Five sealed lead-acid blocks ride in a tray on a crawler's deck and need a cover against rain and knocks. The datum is the middle of the tray's underside, in mm; x runs along the pack, and -y faces the neighbouring pack.

- Tray: 993 x 186 outside; its sides are 60 high, its ends 78. Blocks and the leads on them reach z 82.
- M4 nuts in both tray ends at y -42 and 20, z 38.
- A lifting loop on each end is held by an M5 screw into the tray at y 0, z 68. The pack weighs about 35 kg.
- Charging gas needs 6.7 cm² of opening low down and as much near the top, in the -y side only. The tray has slots 24 x 4 at x ±96.5 and ±289.5, z 9 and 16.
- Room: 1000 x 192.
- Outdoors, -40 to +40 °C.
- 40 a year.

One folded blank makes the whole cover: a top and four walls that meet at the corners without welding. 304 sheet of 1 mm is enough because the tray carries the blocks; the loops' screws pass through the cover into the tray.

It measures 995.2 by 189 by 84 mm. That leaves 0.5 mm a side over the tray, and only 0.1 mm at each end, where the screws draw the two together. The underside of the top is at z 83, 1 mm above the leads.

Two rows of slots match the tray's, and two more lie at z 68 and 75. Each row pair has eight slots of 0.93 cm², or 7.4 cm². All are in the wall that faces the other pack. The top has no holes, but the bend relief at each of its corners, 2.5 mm square at the top and 1.5 mm square behind the walls, would let rain in. All four are filled with neutral-cure silicone before the cover goes on. The program draws each filling as a plain block 2 mm square, from z 80, where the drawn-out walls end, to z 83.5.

The long sides are folded before the ends. The ends' edges lie 0.2 mm inside the long sides, so the ends can be bent past square for springback; long sides folded last would strike them.

The part in build123d (millimetres):

```python
"""Pack cover. Folded from one blank; its walls are drawn out to meet at the four corners."""

from math import radians, sin, tan
from build123d import *

SHEET, BEND = 2, 2  # only defaults of bent() and flange(); this cover takes PACK_SHEET and PACK_BEND
BLOCK_L = 167
BLOCK_GAP = 26
BLOCK_PITCH = BLOCK_L + BLOCK_GAP
PACK_SHEET = 1
PACK_W = 189
PACK_H = 84
PACK_PLAY = 0.1
PACK_BEND = 1.5
TRAY_L = 5 * BLOCK_L + 6 * BLOCK_GAP + 2 * PACK_SHEET
STRAP_Z = 68
PACK_VENT, INLET_Z, OUTLET_Z = (24, 4), (9, 16), (68, 75)  # slots in the inner wall at each gap: 7.4 cm2 in and 7.4 out, where 30 cells on charge need 6.7 (EN 62485-2)
PACK_L = TRAY_L + 2 * (PACK_SHEET + PACK_PLAY)
COVER_SCREWS, COVER_SCREW_Z = (-42, 20), 38
CLEAR = {3: 3.4, 4: 4.5, 5: 5.5, 6: 6.6, 8: 9, 10: 11, 12: 13.5}
LOW = (Align.CENTER, Align.CENTER, Align.MIN)
CUT = Mode.SUBTRACT


def facing(point, way):
    """A place at the point whose z looks along the way."""
    return Plane(origin=point, z_dir=way).location


def outline(points):
    """A face with these corners (x, y) or (x, y, corner radius)."""
    corners = []
    for before, here, after in zip(points[-1:] + points[:-1], points, points[1:] + points[:1]):
        p, r = Vector(here[:2]), here[2] if len(here) > 2 else 0
        a, b = (Vector(before[:2]) - p).normalized(), (Vector(after[:2]) - p).normalized()
        half = radians(a.get_angle(b)) / 2
        corners.append((p + a * (r / tan(half)), p + (a + b).normalized() * (r / sin(half) - r), p + b * (r / tan(half))) if r else (p, p, p))
    edges = []
    for (start, middle, end), following in zip(corners, corners[1:] + corners[:1]):
        if (end - start).length > 1e-6:
            edges.append(Edge.make_three_point_arc(start, middle, end))
        if (following[0] - end).length > 1e-6:
            edges.append(Edge.make_line(end, following[0]))
    face = Face(Wire(edges))
    return face if face.normal_at().Z > 0 else -face


def bent(points, t=SHEET, r=BEND):
    """The section of a folded strip: one face follows the points, and the metal lies to their left."""
    ways = [(Vector(b) - Vector(a)).normalized() for a, b in zip(points, points[1:])]
    near, far = [], []
    for p, a, b in zip(points, ways[:1] + ways, ways + ways[-1:]):
        turn, left = a.cross(b).Z, Vector(-a.Y - b.Y, a.X + b.X) * (t / (1 + a.dot(b)))
        radii = (r + t, r) if turn > 1e-9 else (r, r + t) if turn < -1e-9 else (0, 0)
        near.append((*p, radii[0]))
        far.append((p[0] + left.X, p[1] + left.Y, radii[1]))
    return outline(near + far[::-1])


def flange(start, end, out, up, height, t=SHEET, r=BEND):
    """Folds a flange square off the edge from start to end, which lies on the outer face where the bend begins."""
    plane = Plane(origin=start, x_dir=out, z_dir=Vector(out).cross(Vector(up)))
    along = Vector(end) - Vector(start)
    extrude(plane * bent([(-0.5, 0), (r + t, 0), (r + t, height)], t, r), along.length, dir=along.normalized())


def drilled(d, depth, above=1):
    add(Solid.make_cylinder(d / 2, depth + above, Plane.XY.offset(-depth)), mode=CUT)


SIDES = (1, -1)  # left, right


def folded_box(length, width, z, up, side_h, end_h):
    """A tray of pack sheet whose floor has its outer face at z, with all four edges folded the way of up."""
    a, b = length / 2 - PACK_SHEET - PACK_BEND, width / 2 - PACK_SHEET - PACK_BEND
    extrude(Pos(0, 0, z) * outline([(-a, -b), (a, -b), (a, b), (-a, b)]), PACK_SHEET, dir=(0, 0, up))
    for way in (-1, 1):
        flange((-a, way * b, z), (a, way * b, z), (0, way, 0), (0, 0, up), side_h, PACK_SHEET, PACK_BEND)
        flange((way * a, -b, z), (way * a, b, z), (way, 0, 0), (0, 0, up), end_h, PACK_SHEET, PACK_BEND)


def cover_screws(length):
    return [facing((way * length / 2, y, COVER_SCREW_Z), (way, 0, 0)) for way in (-1, 1) for y in COVER_SCREWS]


def strap_screws(length):
    return [Plane(origin=(way * length / 2, 0, STRAP_Z), x_dir=(0, -1, 0), z_dir=(way, 0, 0)).location for way in (-1, 1)]


def pack_vents(width, heights):
    """Slots through the wall that faces the other pack, at the four gaps between the blocks."""
    with BuildSketch(Plane.XZ.offset(width / 2), mode=Mode.PRIVATE) as slots:
        with Locations(*[(0, z) for z in heights]), GridLocations(BLOCK_PITCH, 1, 4, 1):
            SlotOverall(*PACK_VENT)
    extrude(slots.sketch, -PACK_SHEET, mode=CUT)


fold = PACK_SHEET + PACK_BEND
with BuildPart() as cover:
    folded_box(PACK_L, PACK_W, PACK_H, -1, PACK_H, PACK_H)
    with Locations(*[(0, side * (PACK_W - PACK_SHEET) / 2, 0) for side in SIDES]):
        Box(PACK_L - PACK_SHEET, PACK_SHEET, PACK_H - fold - 1.5, align=LOW)
    with Locations(*[(way * (PACK_L - PACK_SHEET) / 2, 0, 0) for way in (-1, 1)]):
        Box(PACK_SHEET, PACK_W - 2 * PACK_SHEET - 0.4, PACK_H - fold - 1.5, align=LOW)
    fill = fold - PACK_SHEET / 2  # neutral-cure silicone in the four bend reliefs, drawn to the middle of the sheet
    with Locations((0, 0, PACK_H - fold - 1.5)), GridLocations(PACK_L - 2 * fold + fill, PACK_W - 2 * fold + fill, 2, 2):
        Box(fill, fill, fill + 1.5, align=LOW)
    with Locations(*cover_screws(PACK_L)):
        drilled(CLEAR[4], PACK_SHEET)
    with Locations(*strap_screws(PACK_L)):
        drilled(CLEAR[5], PACK_SHEET)
    pack_vents(PACK_W, INLET_Z + OUTLET_Z)

result = cover.part
```
